Four long rods hold a heavy exchangeable plate under a detector head. Each is turned by hand from the top. Design the hand piece. Heights are from the head's top plate, on the rod's axis.

- Rod: M12, standing 25 mm above the plate and fixed in the hand piece for good.
- It bears on the plate only when the rod is screwed home. A flush 5 mm inductive sensor, 16.5 mm from the axis, must then see metal across its whole face. It works on all metals within 0.8 mm.
- The plate's edge is 20.5 mm from the axis on two sides. A lid wall stands 33 mm away.
- Allow 0.6 kN pull on any one rod.
- Gloved hands, sometimes a spanner. Wiped with disinfectant.
- 40 a year.

The sensor sets the foot. It reaches out to 19 mm from the axis, and the plate ends at 20.5 mm. A foot of 40 mm with a 0.5 mm edge chamfer is flat out to 19.5 mm, so it covers the sensor and stays on the plate.

The rest is a round body, so it is turned from 6061 bar. It is 80 mm high. Above the foot it narrows to 26 mm, where fingers can reach round it beside the lid. It then widens to 32 mm and to a 40 mm head. Two flats, milled 14 mm deep, leave a wing 14 mm thick across the top, for thumb and finger or a spanner. Left sharp, the edges of these flats and of the floors beside them could cut a glove, so they are broken by 0.5 mm. Bare 6061 is also pitted by chlorine disinfectants, so the knob is anodised 0.015 mm thick and sealed; the sensor works through so thin a layer. The threaded hole is plugged meanwhile and stays bare, because the rod is bonded there and epoxy holds badly on a sealed layer.

The M12 thread is 28 mm deep and takes all 25 mm of the rod with some room left. The thread alone does not fix the rod: if it turned in the knob, the foot could reach the plate and the sensor report a rod that is not home. So the rod is set 25 mm deep and bonded over that whole length with toughened epoxy, on degreased threads. At 0.6 kN so long a thread in aluminium is hardly loaded.

The model, in CadQuery:

```python
"""Lock knob. Anodised 0.015 and sealed, except in the threaded hole, where the rod is bonded."""

import cadquery as cq

PITCH = {3: 0.5, 4: 0.7, 5: 0.8, 6: 1, 8: 1.25, 10: 1.5, 12: 1.75, 16: 2, 20: 2.5, 22: 1.5, 25: 1.5, 30: 1.5}
LEAD_IN = 0.5
KNOB_D, KNOB_NECK, KNOB_COLLAR, KNOB_H, KNOB_CAP, KNOB_BLADE = 40, 26, (32, 38), 80, 24, (14, 14)
KNOB_FOOT = 3


def drill(body, d, depth):
    return body.faces("<Z").workplane(origin=(0, 0, 0)).hole(d, depth)


def tap_blind(body, d, depth):
    """A thread, and the tap drill three pitches deeper."""
    body = drill(body, d, depth)
    return drill(body, d - PITCH[d], depth + 3 * PITCH[d])


def turned(profile):
    """Revolves (radius, z) about z."""
    return cq.Workplane("XZ").polyline(profile).close().revolve(360, (0, 0, 0), (0, 1, 0))


def knob_waist(outer, inner, top):
    """A hollow from one diameter down to the next; its flanks slope at 2 in 3."""
    low, run = KNOB_FOOT + 0.75 * (KNOB_D - outer), 0.75 * (outer - inner)
    return [(outer / 2, low), (inner / 2, low + run), (inner / 2, top - run), (outer / 2, top)]


def beside_wing():
    """What is milled away on both sides of the wing. Bevels on the slab that stays break the edges of the flats, and a slope breaks the rims of the floors."""
    half, r, floor, spare = KNOB_BLADE[0] / 2, KNOB_D / 2, KNOB_H - KNOB_BLADE[1], 3
    foot, top = [(x * x - half * half) ** 0.5 for x in (r, r - 3)]  # half the width of a flat, below the head's bevel and at its top
    slab = (
        cq.Workplane("XZ")
        .polyline([(-foot, floor - spare), (foot, floor - spare), (foot, KNOB_H - 3), (top, KNOB_H), (-top, KNOB_H), (-foot, KNOB_H - 3)])
        .close()
        .offset2D(spare, "intersection")
        .extrude(half, both=True)
        .faces("|Y")
        .edges()
        .chamfer(spare + LEAD_IN)
    )
    waste = turned([(0, floor), (r - LEAD_IN, floor), (r + 1, floor - LEAD_IN - 1), (r + 1, KNOB_H + 1), (0, KNOB_H + 1)])
    return waste.cut(slab)


KNOB_WAISTS = [knob_waist(KNOB_D, KNOB_COLLAR[0], KNOB_H - KNOB_CAP + 3), knob_waist(KNOB_COLLAR[0], KNOB_NECK, KNOB_COLLAR[1])]
KNOB_PROFILE = [(0, 0), (KNOB_D / 2 - LEAD_IN, 0), (KNOB_D / 2, LEAD_IN), KNOB_WAISTS[0][0], *KNOB_WAISTS[1][1:], *KNOB_WAISTS[0][2:], (KNOB_D / 2, KNOB_H - 3), (KNOB_D / 2 - 3, KNOB_H), (0, KNOB_H)]

knob = turned(KNOB_PROFILE).cut(beside_wing())
knob = tap_blind(knob, 12, 28)

result = knob
```
